Needed: 40,000 pinions a year for the track drives of a pool cleaner, two in each machine. The pinion sits on a gearmotor's 8 mm stainless shaft. The shaft has a flat 3 mm from its axis and 11.7 mm long, which ends in a step, and an M4 thread in its end. On opposite sides the pinion drives two 26-tooth acetal gears of module 2 and 20 degrees, 39 mm from its axis. Their teeth are 12 mm wide and start level with the step. In one of the two places it also turns a 13-tooth crank gear, 26 mm away. The motor turns at 85 rpm and gives 1.6 N m, or 3.1 N m at its current limit, in either direction. The gears run wet, in chlorinated water with sand in it.

The centre distance of 39 mm with a 26-tooth mate leaves 13 teeth. The shaft's flat decides the material. At 3.1 N m the pressure at its edge is 3 x 3,100 / (11.7 x 7) = 114 MPa, more than acetal bears. Stainless steel bears it. Chlorinated water can still pit it, the more so in the pores that sintering leaves, so the powder must be 316L.

Cutting teeth and a D-shaped bore in 40,000 steel blanks would be slow. Sintering presses both at once, because the section is the same from end to end. So I keep it a plain toothed prism, 12 mm long, with no hub or step.

The bore is 8.08 mm with its flat at 3.04 mm, an easy slide onto the shaft. The pinion rests against the step, and a washer-head screw in the shaft's end holds it there. Each tooth is 0.35 mm thinner than nominal, which leaves play for sand.

The model, in CadQuery:

```python
"""Pinion. Sintered; a screw holds it against the end of the motor's flat.
Z runs along the shaft, away from the motor, and counts from the machine's middle: the shaft's step lies at z = 152.5."""

import math
import cadquery as cq

MODULE, BACKLASH, GEAR_Y = 2, 0.35, (152.5, 164.5)
TEETH = {"pinion": 13}


def polar(radius, degrees):
    return radius * math.cos(math.radians(degrees)), radius * math.sin(math.radians(degrees))


def tooth_outline(teeth, z):
    """Involute teeth, the first on +X."""
    pitch = MODULE * teeth / 2
    base, tip, root = pitch * math.cos(math.radians(20)), pitch + 0.9 * MODULE, pitch - 1.25 * MODULE

    def involute(r):
        a = math.acos(min(base / r, 1))
        return math.degrees(math.tan(a) - a)

    def half(r):
        return 90 / teeth + involute(pitch) - involute(r) - math.degrees(BACKLASH / 2 / r)

    start = max(base, root + 0.6)
    r = (start + tip) / 2
    outline = cq.Workplane("XY", origin=(0, 0, z)).moveTo(*polar(root, -half(root)))
    for k in range(teeth):
        mid = k * 360 / teeth
        outline = (
            outline.lineTo(*polar(start, mid - half(start)))
            .threePointArc(polar(r, mid - half(r)), polar(tip, mid - half(tip)))
            .lineTo(*polar(tip, mid + half(tip)))
            .threePointArc(polar(r, mid + half(r)), polar(start, mid + half(start)))
            .lineTo(*polar(root, mid + half(root)))
        )
        if k < teeth - 1:
            outline = outline.lineTo(*polar(root, mid + 360 / teeth - half(root)))
    return outline.close()


def flatted(d, flat, z):
    y = math.sqrt((d / 2) ** 2 - flat**2)
    return (
        cq.Workplane("XY", origin=(0, 0, z))
        .moveTo(flat, -y)
        .lineTo(flat, y)
        .threePointArc((-d / 2, 0), (flat, -y))
        .close()
    )


width = GEAR_Y[1] - GEAR_Y[0]
pinion = tooth_outline(TEETH["pinion"], GEAR_Y[0]).extrude(width)
pinion = pinion.cut(flatted(8.08, 3.04, GEAR_Y[0]).extrude(width))

result = pinion
```
